Shops like to fix a valve or a hose clamp to a robot's turret, and then drill into the casting. This part gives them something else to drill: they take it off, cut M6 threads wherever they need them, and put it back.

- Seat: the turret's flat, upright side wall.
- Four M6 threads, right through the 6 mm wall, form a rectangle 118 mm long and 43 mm high. Datum: the lower front one.
- Room on the wall from that thread: 19 mm forward, 25 mm down, 65 mm up. To the rear the wall's edge is rounded and leans forward: the flat ends about 223 mm back at a level 13 mm below the thread, and about 213 mm back at 55 mm above it.
- Load: fittings of 2 kg in all, on a turret that starts and stops hard.
- Splashes and weld spatter.
- 200 a year.

An M6 thread cut by the user wants about one diameter of steel, so the plate is 6.35 mm thick, in S235. Aluminium of that thickness would wear out sooner under repeated screwing. Flat on the wall, the plate would let a user's screw reach no more than 6 mm past its fitting: a longer one meets the casting before its head clamps, and the fitting stays loose. So the plate stands 8 mm off the wall, on four steel sleeves of 12 mm outside and 6.4 mm bore, one round each of its own screws. That lets a user's screw reach 6.35 + 8 = 14.35 mm, say 14. Stock M6 screws up to 70 mm long come in steps of 5 mm or less, so there is always one that fills the plate's thread and stops short of the wall. One that reaches past 14 mm still meets the casting. The robot's manual must give this limit, and say that the sleeves go back with the plate. A flat plate needs only a laser; afterwards it is tumbled and painted against splashes.

It is 238 × 68 mm with R4 corners. It starts 16 mm ahead of the datum thread and runs 222 mm behind it, so 104 mm of its length lies behind the rear screws, where no screw head is in the way. Its upper rear corner reaches about 9 mm over the wall's rounded edge, which does no harm.

Four 6.6 mm holes match the threads. M6 × 20 button-head screws pass through plate and spacer sleeves and leave about 5.6 mm in the wall, and their low heads don't catch sleeves or hoses. Behind the rear screws the plate stands free: all 2 kg at its rear edge, jolted at 5 g, pull with about 98 N, which bends it with 10 N m and stresses it to only 22 MPa. There is also one Ø14 hole between the screws.

The part in CadQuery (millimetres):

```python
"""Turret bracket. x runs to the rear, y up and z out from the wall; the plate's back, z = 0, stands 8 mm off the wall on sleeves; the datum thread is at x = -74, y = 243."""

import cadquery as cq

M6_CLEAR = 6.6

BRACKET_X, BRACKET_Z, BRACKET_T = (-90, 148), (230, 298), 6.35
BRACKET_HOLES, BRACKET_EYE = [(x, z) for x in (-74, 44) for z in (243, 286)], (-36, 262)


def make_turret_bracket():
    (x0, x1), (y0, y1) = BRACKET_X, BRACKET_Z
    return (
        cq.Workplane("XY", origin=(x0, y0, 0))
        .box(x1 - x0, y1 - y0, BRACKET_T, centered=False)
        .edges("|Z")
        .fillet(4)
        .faces(">Z")
        .workplane(origin=(0, 0, 0))
        .pushPoints(BRACKET_HOLES)
        .hole(M6_CLEAR)
        .pushPoints([BRACKET_EYE])
        .hole(14)
    )


result = make_turret_bracket()
```
